In a robot vacuum cleaner, air must get from the dust bin's outlet to the eye of a flat blower, at up to 2 kPa of suction. Your part also closes the blower's scroll. Datum: the blower's axis and the scroll's upper rim; x to the right, y forward, in mm.

- The scroll is a spiral growing from 32 to 38 in radius, open to the right at x 42.6. Screws 2.2 at (34, −18.7), (2, 35.8), (−37.6, 7.8).
- The impeller's neck is Ø27.8 and rises to 1.4 above the rim.
- The bin's outlet is 88 x 5.6, x −71 to 17, height −5 to 0.6. A foam gasket, 4.2 wide all round, seals against your face at y −74.3 with 7 N.
- The top shell is at +12, and the chassis below the outlet at −10.6. The blower floats on rubber, so stay 1 clear of both.

50,000 a year.

The air has to climb: the outlet lies partly below the scroll's rim, while the eye opens above it. I mould one ABS tray that does both jobs, and leave its top open for a thin welded lid, since a closed duct couldn't be cored.

A 1.5 mm floor covers the scroll and takes its three screws. The eye in it is Ø29, 0.6 mm round the impeller's neck, which limits the air that leaks back. Over the eye the duct is 7.7 mm deep. Round the eye's edge that gives π × 29 × 7.7 = 700 mm², more than the eye's own 660.

Behind the scroll the floor drops by 9.3 mm to lie below the outlet, and still clears the chassis by 1.3 mm. The rear face is flat to about 0.1 mm and reaches some 4 mm past the outlet at each side, as the gasket's seat. The mouth is parted into eight by bars 1.4 mm wide and formed by a slide. Its openings add up to 420 mm².

The part in FreeCAD (millimetres):

```python
"""Inlet duct. Closes the scroll, and leads the air from the bin's outlet to the eye.

The blower's axis is x = y = 0. z is counted from the ground under the robot, so the scroll's upper rim is at z = 59.
"""

import math
import FreeCAD as App
import Part
from FreeCAD import Vector

TALL_DRAFT = 0.6  # degrees
SMALL_SCREW = (2.5, 1.75, 4.8)
OUTLET_X, OUTLET_Z = (-27, 61), (54, 59.6)  # the bin's outlet; OUTLET_X, OUTLET_Y and BLOWER_AT are from the robot's middle
OUTLET_Y = -47.3
BLOWER_AT = (44, 27)
BLOWER_EYE = 29
SCROLL_TOP = 59
DUCT_TOP = 68.2
SCROLL_WALL = 1.6
SCROLL_END = 42.6
SCROLL_SCREWS = [(34, -18.7), (2, 35.8), (-37.6, 7.8)]
SUMP_Z = 49.7
DUCT_FILLET = SCROLL_WALL / 2


def polar(r, angle, about=(0, 0)):
    return about[0] + r * math.cos(math.radians(angle)), about[1] + r * math.sin(math.radians(angle))


def bearing_of(a, b):
    return math.degrees(math.atan2(b[1] - a[1], b[0] - a[0]))


def line(a, b, z):
    return Part.makeLine(Vector(*a, z), Vector(*b, z))


def arc(r, start, end, about, z):
    return Part.makeCircle(r, Vector(*about, z), Vector(0, 0, 1), start, end)


def prism(outline, height):
    return Part.Face(outline).extrude(Vector(0, 0, height))


def cylinders(d, z, height, *places):
    return [Part.makeCylinder(d / 2, height, Vector(*place, z)) for place in places]


def edges_at(shape, z):
    """The shape's level edges at that height."""
    return [e for e in shape.Edges if all(abs(v.Z - z) < 1e-4 for v in e.Vertexes)]


def rounded(shape, z, r):
    """The shape with its end at that height rounded all round."""
    return shape.makeFillet(r, edges_at(shape, z))


def rooted(shape, z, r):
    """The shape with a fillet all round its foot, on a wall whose top is at that height."""
    standing = Part.makeBox(400, 400, 1, Vector(-200, -200, z - 1)).fuse(shape)
    foot = [e for e in edges_at(standing, z) if max(abs(e.CenterOfMass.x), abs(e.CenterOfMass.y)) < 199]
    return standing.makeFillet(r, foot)


def scroll_outline(by, z):
    """A spiral of three arcs that opens to the right."""
    a, b, c, tongue = (-1, 1), (-1, -2), (2, -2), -21.6 + by
    start = (a[0] + math.sqrt((32 + by) ** 2 - (tongue - a[1]) ** 2), tongue)
    low = c[1] - 38 - by
    return Part.Wire([
        line((SCROLL_END, tongue), start, z),
        arc(32 + by, bearing_of(a, start), 90, a, z),
        arc(35 + by, 90, 180, b, z),
        arc(38 + by, 180, 270, c, z),
        line((c[0], low), (SCROLL_END, low), z),
        line((SCROLL_END, low), (SCROLL_END, tongue), z),
    ])


def duct_outline(by, z, front=True):
    """The inlet duct in plan, from the blower's eye back to the bin's outlet."""
    x0, x1, y = OUTLET_X[0] - BLOWER_AT[0], OUTLET_X[1] - BLOWER_AT[0], OUTLET_Y - BLOWER_AT[1]
    eye, left, right = (0, 0), (x0 + 2, y + 10), (x1 - 2, y - 9)
    big, small = 18 + by, 4.6 + by
    # bearings of the normals of the two slanting sides, which touch the circle round the eye
    left_normal = bearing_of(eye, left) - math.degrees(math.acos((18 - 4.6) / math.dist(eye, left))) + 360
    right_normal = bearing_of(right, eye) - math.degrees(math.acos((4.6 - 18) / math.dist(right, eye)))

    def side(normal, at_y):
        n = math.radians(normal)
        return (big - at_y * math.sin(n)) / math.cos(n), at_y

    back = y + 1.8 - by
    back_left, back_right = (left[0] - small, back), side(right_normal, back)
    edges = [line(back_left, back_right, z)]
    if front:
        front_right, front_left = polar(big, right_normal), polar(big, left_normal)
        edges += [line(back_right, front_right, z), arc(big, right_normal, left_normal, eye, z)]
    else:
        front_right, front_left = side(right_normal, -47 + by), side(left_normal, -47 + by)
        edges += [line(back_right, front_right, z), line(front_right, front_left, z)]
    edges += [
        line(front_left, polar(small, left_normal, left), z),
        arc(small, left_normal, 180, left, z),
        line((left[0] - small, left[1]), back_left, z),
    ]
    return Part.Wire(edges)


def drafted_duct(by, start, end, front=True):
    """The duct's outline at start, drawn to end; it narrows on the way by its draft."""
    narrowing = abs(end - start) * math.tan(math.radians(TALL_DRAFT))
    return Part.makeLoft([duct_outline(by, start, front), duct_outline(by - narrowing, end, front)], True, True)


def grille():
    pitch = (OUTLET_X[1] - OUTLET_X[0]) / 8
    w, h, depth = pitch - 1.4, OUTLET_Z[1] - OUTLET_Z[0], 2.6
    slot = Part.makeBox(w, depth, h, Vector(-w / 2, 0, OUTLET_Z[0]))
    slot = slot.makeFillet(1, [e for e in slot.Edges if abs(e.CenterOfMass.y - depth / 2) < 1e-4])
    return [slot.translated(Vector(OUTLET_X[0] - BLOWER_AT[0] + (k + 0.5) * pitch, OUTLET_Y - BLOWER_AT[1], 0)) for k in range(8)]


top, sump, y = SCROLL_TOP + 1.5, SUMP_Z, OUTLET_Y - BLOWER_AT[1]
thickness = top - SCROLL_TOP

duct = prism(scroll_outline(SCROLL_WALL, SCROLL_TOP), thickness)
duct = duct.fuse(cylinders(SMALL_SCREW[2], SCROLL_TOP, thickness, *SCROLL_SCREWS) + [prism(duct_outline(1.8, SCROLL_TOP), thickness)])
duct = duct.removeSplitter()

wall = drafted_duct(1.8, top, DUCT_TOP)
root = rooted(wall, top, DUCT_FILLET).common(prism(scroll_outline(SCROLL_WALL, top), 1)).cut(wall)
duct = duct.fuse([wall, root, drafted_duct(1.8, SCROLL_TOP, sump, False)]).removeSplitter()

# the corner between the plate and the front of the sump
corner = [e for e in edges_at(duct, SCROLL_TOP) if abs(e.CenterOfMass.y - (-47 + 1.8)) < 1e-4]
duct = duct.makeFillet(DUCT_FILLET, corner)

seat = Part.makeBox(OUTLET_X[1] - OUTLET_X[0] + 7, 1, DUCT_TOP - sump, Vector(OUTLET_X[0] - BLOWER_AT[0] - 3.5, y, sump))  # flat seat of the gasket
duct = duct.fuse(seat).removeSplitter()

# the sump's pocket is open to the top, so the duct's pocket only has to reach into it
duct_pocket = rounded(drafted_duct(0, DUCT_TOP, top), top, DUCT_FILLET)
duct_pocket = duct_pocket.common(Part.makeBox(200, 155, 20, Vector(-100, -55, top - 5)))
sump_pocket = rounded(drafted_duct(0, DUCT_TOP, sump + 1.5, False), sump + 1.5, DUCT_FILLET)
duct = duct.cut([duct_pocket, sump_pocket]).removeSplitter()

holes = cylinders(BLOWER_EYE, SCROLL_TOP, thickness, (0, 0)) + cylinders(SMALL_SCREW[0], SCROLL_TOP, thickness, *SCROLL_SCREWS)
duct = duct.cut(holes + grille()).removeSplitter()

result = duct
Part.show(result)
```
